Middle gear of a toy's lifting gearbox: it takes the drive from a 10-tooth pinion, steps it down 4:1, and passes it on at 5:1 to a 50-tooth gear. All teeth are module 0.4, 20°. The small pinions are shifted by +0.35 and the wheels by −0.35.

It turns at about 80 rpm on a fixed 1.5 mm steel pin. Along that pin, in mm from the gearbox's middle:
- Housing posts end at 2.4 and 12.2.
- The driving pinion has teeth from 8.2 to 12, 9.94 away.
- The 50-tooth gear is 3.5 wide and lies from 3.5 to 7, 11.94 away. When its overload clutch slips it moves 0.8 toward the low end, and must stay in mesh.
- On that same axis a clutch ring of radius 6 runs from 7 to 8.6, and beyond it a collar of radius 3.3.

The clutch slips at 0.08 N m on the 50-tooth gear. Greased at assembly, never serviced.

The ratios fix 40 teeth on the wheel and 10 on the pinion; what is left is where they sit. The wheel's tips reach to 3.7 mm from the neighbouring axis. That passes the 3.3 mm collar but would cut into the 6 mm clutch ring, so the wheel starts at 9.2 mm, 0.6 mm past the ring. It is 2.5 mm wide.

The pinion fills the rest, from 2.6 to 9.2 mm. When the clutch slips, the big gear moves to between 2.7 and 6.2 mm and still meshes over its full width. Slip gives 0.08 N m / 10 mm = 8 N on these teeth, or about 19 MPa at the root over 3.5 mm with a form factor of 0.3. Acetal carries that, and runs quietly with little grease.

Both gears are one injection moulding, parted between them. The bore is 1.62 mm, 0.12 mm free on the pin, and each end has 0.2 mm of play to its post.

The part in CadQuery (millimetres):

```python
"""Lift gear."""

import math
import cadquery as cq

SHIFT = 0.35
BACKLASH = 0.06
PINION_TEETH = 10
FINE_MODULE = 0.4
LIFT_TEETH = 40
TOOL_GEAR_Y = (-2, 12)
LIFT_PINION_Y = (2.6, 9.2)
FINE_PIN_RUNNING = 1.62


def polar(r, angle):
    return r * math.cos(math.radians(angle)), r * math.sin(math.radians(angle))


def gear(teeth, module, shift, z0, z1):
    """Involute teeth of 20 degrees, the first on +x."""
    pitch, pressure = module * teeth / 2, math.radians(20)
    base = pitch * math.cos(pressure)
    root = pitch + module * (shift - 1.25)
    tip = pitch + module * (shift + (0.85 if shift > 0 else 1))
    involute = lambda a: math.tan(a) - a
    thick = module * (math.pi / 2 + 2 * shift * math.tan(pressure)) - BACKLASH
    half = lambda r: math.degrees(thick / (2 * pitch) + involute(pressure) - involute(math.acos(min(base / r, 1))))
    middle = (base + tip) / 2

    profile = cq.Workplane("XY", origin=(0, 0, z0))
    for k in range(teeth):
        a = 360 * k / teeth
        start = polar(root, a - half(root))
        profile = profile.lineTo(*start) if k else profile.moveTo(*start)
        profile = (
            profile.lineTo(*polar(base, a - half(base)))
            .threePointArc(polar(middle, a - half(middle)), polar(tip, a - half(tip)))
            .lineTo(*polar(tip, a + half(tip)))
            .threePointArc(polar(middle, a + half(middle)), polar(base, a + half(base)))
            .lineTo(*polar(root, a + half(root)))
        )
    return profile.close().extrude(z1 - z0)


end = TOOL_GEAR_Y[1]
pinion = gear(PINION_TEETH, FINE_MODULE, SHIFT, *LIFT_PINION_Y)
wheel = gear(LIFT_TEETH, FINE_MODULE, -SHIFT, LIFT_PINION_Y[1], end - 0.3)
boss = cq.Workplane("XY", origin=(0, 0, end - 0.3)).circle(5 / 2).extrude(0.3)

result = (
    pinion.union(wheel)
    .union(boss)
    .faces(">Z")
    .workplane(origin=(0, 0, end))
    .cskHole(FINE_PIN_RUNNING, FINE_PIN_RUNNING + 2 * 0.15, 90)
)
```
